A steering motor and rack housing hang on a flat plate behind a bus's front axle. Two of these parts brace the plate against the axle. Distances are from the axle's centre, rearward and up.
- The axle is a steel tube 70 mm across.
- The plate is 8 mm thick and level. Its underside touches the tube's top, 35 mm up, and it runs back beyond 200 mm.
- The rack housing hangs under the plate from 105 mm back, and mustn't be touched.
- Motor, housing and rack weigh about 12 kg, centred 200 mm back and 20 mm to one side, since the motor reaches out behind the plate. The axle is on the road side of the springs, so allow 10 g.
- Each part stands upright, 55 mm from the bus's centre line.
- Road spray; twenty a year.

A flat plate touches a round tube along a single line. A weld there would have to resist the whole moment, 12 kg × 98 m/s² × 0.2 m = 235 N m, with hardly any depth. The gusset gives it that depth.

It is a 6 mm plate in S235, laser cut, with a 35 mm arc that fits the tube. The arc holds the tube's rear over about 100°, or 62 mm of weld, down to 27 mm below the axis. Along the top, 78 mm of edge lies against the plate and ends 5 mm before the rack housing.

Just behind the tube the gusset is 69 mm deep. The load lies to one side, so the nearer gusset takes about two thirds of the moment, 157 N m. That gives 157,000 / (6 × 69² / 6) = 33 MPa, which suits a load that shakes all day. Toward the rear the lower edge slopes up to 15 mm of depth, since the moment shared with the plate falls there. The two lower corners at the slope have 10 mm radii.

CAD program (CadQuery, mm):

```python
"""Steering gusset."""

import cadquery as cq

AXLE_D = 70
HANGER_T = 6

result = (
    cq.Workplane("XY")
    .polyline([(22, AXLE_D / 2), (22, -34), (40, -34), (100, 20), (100, AXLE_D / 2)])
    .close()
    .extrude(HANGER_T)
    .edges(cq.selectors.NearestToPointSelector((22, -34, HANGER_T / 2)))
    .fillet(3)
    .edges(cq.selectors.NearestToPointSelector((40, -34, HANGER_T / 2)))
    .fillet(10)
    .edges(cq.selectors.NearestToPointSelector((100, 20, HANGER_T / 2)))
    .fillet(10)
    .cut(cq.Workplane("XY").circle(AXLE_D / 2).extrude(HANGER_T))
)
```
